Two equal plates, joined by a bar and standing outside a breaker's frame, make up the lever that stores the snap of its springs. Design the plate: two a breaker, 2,000 a year.

Put the origin at its pivot, a 5 mm pin. The bar that the springs pull on is 65 mm away at 25° above x. A stud is 40 mm away at 38.9° below x. On the plate nearer the handle the operator's rod drives it; on the other plate it resets a signal lever. Bar and stud have 6 mm spigots, 4 mm long, and are fixed for good. The bar's spigot enters from the frame's side, the stud's from outside. The frame is 1.2 mm from the plate. The springs pull with up to 200 N for each plate, in directions that change as the lever swings. At rest, a buffer holds the lever from below, right under the stud that the rod drives; its face is 8 mm below the stud's centre. The lever works in oil.

The plate is two straight arms from one pivot, each 16 mm wide with round ends. The width comes from the buffer: an 8 mm end radius round the stud puts the edge exactly on the buffer's face.

At 4 mm thick it is as deep as the spigots, so they can be welded flush: the bar's from outside, and the stud's on the face toward the frame, where the weld must not fill the 1.2 mm gap. Welding calls for a steel that takes it easily, and S235 is strong enough. If the springs pull square to the long arm, they give 2 × 200 N × 65 mm = 26 N m at the pivot, and the plate that rod and buffer hold carries all of it. Through the 5 mm hole that is about 157 MPa, against a yield of 235 MPa.

The outline is laser-cut. The three holes are then drilled and reamed in one jig, because the two plates must match or the bar would stand askew and the lever bind. The part is flat and the same on both faces, so one pattern makes both sides. It stays bare, as it is welded and then lives in oil.

The model, in build123d:

```python
"""Lever cheek. Two cheeks, their studs and the spring bar are welded into the spring lever."""

from math import atan2, degrees, sqrt
from build123d import *

HANDLE_Z = 1082
HANDLE_SWING = 60
RACK_TOP = 870
TOP_PLATE_T = 6
POST_H = 20
BASE_T = 3
SLAB_T = 12
SLAB_LINER_T = 3
CHEEK = (-12, 80)
CHEEK_W = 16
STUD_R = 40
SPRING_BAR_R = 65
SPRING_BAR_AT = 25
SHAFT_X = 18
CRANK_L = 35
ROD_L = 100
CRADLE_T = 4
PIN_D = 5
PILLAR_END_D = 6


def swung(point, angle, about=(0, 0)):
    """A point of a plane, turned anticlockwise about another."""
    v = (Vector(point) - Vector(about)).rotate(Axis.Z, angle) + Vector(about)
    return v.X, v.Y


def meet(a, ra, b, rb):
    """Where two circles cross, on the left of the line from the first centre to the second."""
    span = Vector(b) - Vector(a)
    along = (ra**2 - rb**2 + span.length**2) / (2 * span.length)
    return swung((a[0] + along, a[1] + sqrt(ra**2 - along**2)), heading(a, b), a)


def heading(a, b):
    return degrees(atan2(b[1] - a[1], b[0] - a[0]))


def polar(centre, r, angle, left=0):
    """The point at a distance and heading from a centre, or one to the left of it."""
    return swung((centre[0] + r, centre[1] + left), angle, centre)


DECK = -SLAB_T - SLAB_LINER_T
SLAB_Z = RACK_TOP + TOP_PLATE_T + POST_H + BASE_T - DECK
SHAFT = (SHAFT_X, HANDLE_Z - SLAB_Z)
CRANK_PIN = polar(SHAFT, CRANK_L, -HANDLE_SWING / 2)


def lever_stud(handle):
    """Where the rod holds the spring lever's stud, at an angle of the handle."""
    return meet(swung(CRANK_PIN, handle, SHAFT), ROD_L, CHEEK, STUD_R)


STUD = lever_stud(0)


def limb(length, wide, angle=0):
    """A round-ended arm from the origin."""
    with BuildSketch() as arm:
        with Locations(swung((length / 2, 0), angle)):
            SlotCenterToCenter(length, wide, rotation=angle)
    return arm.sketch


arms = [(SPRING_BAR_R, SPRING_BAR_AT), (STUD_R, heading(CHEEK, STUD))]
with BuildPart() as cheek:
    for length, angle in arms:
        extrude(limb(length, CHEEK_W, angle), CRADLE_T / 2, both=True)
    Hole(PIN_D / 2)
    with Locations(*[swung((length, 0), angle) for length, angle in arms]):
        Hole(PILLAR_END_D / 2)

result = cheek.part
```
